One end of a conveyor's stop bar needs a support outside the side plate. The bar must be adjustable by 3 mm up and down and be clamped by hand.

Datum is the lower of two M6 threads in the side plate; the other is 115 mm above it. Sleeves 12 mm in diameter, with pads, hold your part 30 mm away from the plate. The bar's end has an M6 thread that points at your part, 188.6 mm above datum at mid-setting, with the same 30 mm gap. The hand screws are M6 x 60 with a 14 mm collar, and must enter each thread by about 10 mm.

The bar passes on up to 50 N along the belt. Surroundings: wet wiping every shift.

The screw length settles the depth: 60 mm less the 30 mm gap and 10 mm of thread leaves 20 mm. I use 20 mm square stainless bar, sawn to 210.6 mm, which leaves 11 mm beyond the outer screw centres.

The height setting belongs at the side plate. Two milled slots there let the post slide 3 mm each way, while the hole for the bar's screw is a plain 6.6 mm, so the bar moves with the post. A slot 6.6 mm wide leaves 6.7 mm of metal on each side, 3.7 mm of it under the screw's collar.

Strength is no issue. At the upper slot, 50 N × 73.6 mm = 3680 N mm acts on about 1290 mm³, which is 3 MPa.

CAD program (CadQuery, mm):

```python
"""Stop post. z is the height above the floor, with the brief's datum at z = 622; x = y = 0 is the post's axis, and the side plate lies toward +x."""

import cadquery as cq

NOSE_D = 50
NOSE_Z = 760
BELT_T = 5
BED_DROP, GUIDE_GAP, GUIDE_SETTING = 0.4, 1, 3
BED_TOP = NOSE_Z + NOSE_D / 2 - BED_DROP
GUIDE_UNDERSIDE = BED_TOP + BELT_T + GUIDE_GAP
POST_BAR = 20
STOP_SCREWS = (622, 737)
STOP_BAR_SECTION = (20, 40)
STOP_BAR_Z = GUIDE_UNDERSIDE + STOP_BAR_SECTION[1] / 2
CLEARANCE = {2: 2.4, 3: 3.4, 4: 4.5, 5: 5.5, 6: 6.6, 8: 9, 10: 11}


def on_left(points, x=0):
    return cq.Workplane("YZ", origin=(x, 0, 0)).pushPoints(points)


def clearance_holes(spots, screw, depth):
    return spots.circle(CLEARANCE[screw] / 2).extrude(depth)


def slots(spots, travel, screw, depth):
    """Each lets its screw go `travel` either way along z."""
    d = CLEARANCE[screw]
    return spots.slot2D(2 * travel + d, d, 90).extrude(depth)


half = POST_BAR / 2
bottom, top = STOP_SCREWS[0] - 11, STOP_BAR_Z + 11
post = (
    cq.Workplane("XY", origin=(0, 0, bottom))
    .rect(POST_BAR, POST_BAR)
    .extrude(top - bottom)
    .cut(slots(on_left([(0, z) for z in STOP_SCREWS], -half), GUIDE_SETTING, 6, POST_BAR))
    .cut(clearance_holes(on_left([(0, STOP_BAR_Z)], -half), 6, POST_BAR))
)

result = post
```
